A servo motor with a hollow shaft has to drive a toothed-belt pulley. The part between them is wanted.

Positions run along the shaft from the motor's flange face, positive away from the motor.

| Neighbour | Interface |
|---|---|
| Motor shaft, plain bore | 40 mm, from −22 to +4 mm |
| Motor shaft, internal spline | module 1.25, 20 teeth, pressure angle 20°, from the bore's floor at −72 to −45 mm |
| Pulley | 26 mm wide, bore 25 mm with a flat 11 mm from the axis, M4 set screw |

The robot uses two such motors. On one the pulley starts at 20 mm, on the other at 48 mm. One part for both is preferred.

The torque is 8 N m continuous and 20 N m at peak, reversing, at up to 4,200 rpm. The belt pulls sideways with about 1,100 N, preload included. The place is dry and closed. 2,000 a year.

One stub serves both motors if its pulley seat is long enough, so the 25 mm seat and its flat run from 20 to 74 mm. That covers either pulley position.

The part is turned from C45 bar, 144 mm long. The spline is hobbed at the inner end and carries the torque on its flanks, with its tips 0.25 mm clear. Behind it the shaft drops to 21 mm, so the hob can run out. A ground journal of 39.97 mm fills the motor's plain bore and takes the belt's side pull. Its 0.03 mm of clearance is for retaining compound.

The weakest place under the belt is the step at 20 mm. With the pulley in the far position the lever is 41 mm: 1,100 × 41 over about 1,400 mm³ gives 32 MPa, low for C45 even when it reverses at every turn. The pulley seat is ground to k5, about 0.01 mm over size. In an H7 bore that is a transition fit, from 0.011 mm tight to 0.019 mm loose, and the set screw takes up what play is left.

CAD program (CadQuery, mm):

```python
"""Motor stub."""

import math
import cadquery as cq

LEAD_IN = 0.5
PRESS = 0.01  # how much ground shafts are over size (k5), and the seats of bearings under size (M6)
BOND = 0.03  # clearance of seats that get retaining compound


def polar(radius, angle):
    return radius * math.cos(math.radians(angle)), radius * math.sin(math.radians(angle))


def evenly(count, start=0):
    return [start + 360 * k / count for k in range(count)]


PULLEY_W = 26
SPLINE_MODULE, SPLINE_TEETH, SPLINE_SPAN = 1.25, 20, (-70, -45)  # in the motors' hollow shafts
SPLINE_TIP_ROOM = 0.25  # the splines bear on their flanks, and the tips stay that much clear
PINION_SEAT, PINION_SEAT_FROM = 40, -22
SHAFT_FLAT = 11 - 0.02  # from the axis to the driving flat


def teeth(module, count, backlash):
    """The corners of an involute gear of 20 degrees, with a tooth toward +x."""
    pitch_r = module * count / 2
    base, root, tip = pitch_r * math.cos(math.radians(20)), pitch_r - 1.25 * module, pitch_r + module

    def half(radius):
        rolled = math.acos(min(base / radius, 1))
        return math.degrees((math.pi * module / 2 - backlash) / (2 * pitch_r) + math.tan(math.radians(20)) - math.radians(20) - math.tan(rolled) + rolled)

    low = max(base, root)
    radii = sorted({root, *(low + (tip - low) * k / 3 for k in range(4))})
    return [polar(r, a + s * half(r)) for a in evenly(count) for s in (-1, 1) for r in radii[::-s]]


SPLINE_R = (SPLINE_MODULE * (SPLINE_TEETH + 2) - 2 * SPLINE_TIP_ROOM) / 2
RUN_OUT_R = 21 / 2  # the run-out for the hob
SEAT_R = (PINION_SEAT - BOND) / 2
D25 = 25 + PRESS
PINION_BACKLASH = 0.1
SHOULDER, END = 20, 48 + PULLEY_W
start, spline_end = SPLINE_SPAN

# (radius, height) corners, with a lead-in on each edge that stands out
profile = [
    (0, start),
    (SPLINE_R - LEAD_IN, start),
    (SPLINE_R, start + LEAD_IN),
    (SPLINE_R, spline_end - LEAD_IN),
    (SPLINE_R - LEAD_IN, spline_end),
    (RUN_OUT_R, spline_end),
    (RUN_OUT_R, PINION_SEAT_FROM),
    (SEAT_R - LEAD_IN, PINION_SEAT_FROM),
    (SEAT_R, PINION_SEAT_FROM + LEAD_IN),
    (SEAT_R, SHOULDER - LEAD_IN),
    (SEAT_R - LEAD_IN, SHOULDER),
    (D25 / 2, SHOULDER),
    (D25 / 2, END - LEAD_IN),
    (D25 / 2 - LEAD_IN, END),
    (0, END),
]
shaft = cq.Workplane("XZ").polyline(profile).close().revolve(360, (0, 0), (0, 1))

driving_flat = (
    cq.Workplane("XY", origin=(SHAFT_FLAT, 0, SHOULDER))
    .box(25 - SHAFT_FLAT, 50, END - SHOULDER, centered=(False, True, False))
)

hob = (
    cq.Workplane("XY", origin=(0, 0, start))
    .circle(30)
    .polyline(teeth(SPLINE_MODULE, SPLINE_TEETH, PINION_BACKLASH))
    .close()
    .extrude(spline_end - start)
)

result = shaft.cut(driving_flat).cut(hob)
```
